Two lift-out window panes close the front of a chemical cabinet. The bar over them is the panes' upper rest and carries a lamp for each of four bays. Positions are x from the window's middle, y from the cabinet's front and z from the floor.

- Side walls at x ±557.5 have blind pockets, 45 x 10.2 mm and 5.5 mm deep, centred at y 11, z 955. The roof lies on top at z 980 and reaches forward to y 0.
- Panes: 6 mm thick, y 0–6, top edge at z 941, 35 N each. Stops on their backs end at z 934.2; an upright pane may rise by no more than 1 mm.
- Latches at x ±41.5 and ±515.5 grip 16 mm, pane included. Their cams reach up to z 956.
- Lamps: 22 mm barrels with 29 mm bezels, at x ±141.5 and ±424.5.
- Acid fumes, 15 to 40 °C.
- 25 a year.

Most of this bar's section follows from the panes. The latches grip 16 mm and a pane takes 6 mm, so the bar is 10 mm thick. Its lower edge lies at z 935: the panes lap it by 6 mm, their stops have 0.8 mm of lift, and the cams lap its back by 21 mm. With the roof at z 980, the height is 45 mm.

The lamps' bezels need 29 mm of the 39 mm between pane and roof. I set them at z 961, where they clear the panes by 5.5 mm and the roof by 4.5 mm. The roof's weld needs that room: at z 965 only 0.5 mm would be left under the roof, and a 4 mm bead would hold off the bezels in front, and the lamps' 29 mm fixing rings behind. The 22.3 mm holes stay almost 8 mm from the upper edge, and the roof is welded along it and closes that bridge.

It is routed from polypropylene sheet, which stands the fumes and welds to roof and walls. A tenon 5 mm long at each end locates it. A slender bar 1115 mm long would bend under a leaning pane; the weld to the roof holds it straight.

The model, in CadQuery:

```python
"""Header, lying on its back: x from the window's middle, y up from the floor, z forward from its back face (y 16 in the cabinet)."""

import cadquery as cq

WIDTH = 1370
TOP_Z = 990
WALL = 10
DIVIDER_X = 440
SIDE_X = WIDTH / 2 - WALL
CEILING = TOP_Z - WALL
ROOM_W = DIVIDER_X + SIDE_X
TENON = 30
TENON_L = 5
HEADER_TENON = 955
PANE_H = 565
SILL_Z = 376
PANE_LAP = 6
BUTTON_HOLE = 22.3
BAY_LAMP_Z, BAY_LAMP_PITCH = 961, 283  # bezels and fixing rings stay clear of the roof's weld
CUTTER_R = 4


def span(x0, x1, y0, y1):
    """A plate by its edges."""
    return (
        cq.Workplane("XY")
        .center((x0 + x1) / 2, (y0 + y1) / 2)
        .rect(x1 - x0, y1 - y0)
        .extrude(WALL)
    )


def end_tenons(plate, x0, x1, y):
    """They stand out from both ends of the plate; their roots keep the cutter's radius."""
    roots = cq.selectors.BoxSelector(
        (x0 - 1, y - TENON / 2 - 1, 0), (x1 + 1, y + TENON / 2 + 1, WALL)
    )
    return (
        plate.union(span(x0 - TENON_L, x1 + TENON_L, y - TENON / 2, y + TENON / 2))
        .edges("|Z")
        .edges(roots)
        .fillet(CUTTER_R)
    )


header = span(-ROOM_W / 2, ROOM_W / 2, SILL_Z + PANE_H - PANE_LAP, CEILING)
header = end_tenons(header, -ROOM_W / 2, ROOM_W / 2, HEADER_TENON)
header = (
    header.faces(">Z")
    .workplane(origin=(0, BAY_LAMP_Z, WALL))
    .rarray(BAY_LAMP_PITCH, 1, 4, 1)
    .hole(BUTTON_HOLE)
)

result = header
```
